- The shin cuff of a child's powered leg sits on a post, and the post's foot straddles a flat arm. This part closes the foot underneath, so that it becomes a sleeve round the arm.
- Datum: middle of the foot's underside, which is 52 mm across the arm and 40 mm along it.
- Arm: 32 mm wide, 12 mm thick, in a channel 12.1 mm deep. The foot is moved along it to fit the child.
- Four M4 threads in the channel's walls, 21 mm either side across the arm and 13 mm either side along it.
- Load: 350 N on the shin, 81 mm away, makes the arm press on this part with about 710 N near one 52 mm edge.
- The child's leg is on this side, so no sharp edges.
- 200 a year.

The cap takes the prying that would otherwise bend the clamping screw, so I size it as a small bridge. The arm presses over 32 mm, between screws 42 mm apart. With 710 N near one edge, the bending moment is about 4.6 N m. If only a 20 mm strip of a 4 mm plate carries it, the stress is 86 MPa, comfortable for 6061.

The outline copies the foot's underside, 52 x 40 mm with 3 mm corners, so that no step stands out toward the child's leg. Four 4.5 mm holes sit over the threads.

The cap is flat and has no pocket: the channel's depth already gives the arm its 0.1 mm of play. That leaves a laser-cut plate, tumbled to soften the edges and anodised black, so that it slides along the arm without marking it.

The model, in CadQuery:

```python
"""Sleeve cap. The origin is on the floor of the foot's channel, 12.1 above the middle of the foot's underside; x runs across the arm, and the child's leg is toward -z."""

import cadquery as cq

CUFF_ARM_T = 12
SLEEVE, SLEEVE_PLAY, SLEEVE_CAP_T, SLEEVE_SCREW = (52, 40, 10), 0.1, 4, (21, 13)  # the post's foot closes round the arm, so that the clamping screw bears no prying
CLEAR = {3: 3.4, 4: 4.5, 5: 5.5, 6: 6.6, 8: 9}

SLEEVE_Z = -CUFF_ARM_T - SLEEVE_PLAY

cap = (
    cq.Workplane("XY", origin=(0, 0, SLEEVE_Z - SLEEVE_CAP_T))
    .rect(*SLEEVE[:2])
    .extrude(SLEEVE_CAP_T)
    .edges("|Z")
    .fillet(3)
    .faces(">Z")
    .workplane(origin=(0, 0, SLEEVE_Z))
    .rarray(2 * SLEEVE_SCREW[0], 2 * SLEEVE_SCREW[1], 2, 2)
    .hole(CLEAR[4])
)

result = cap
```
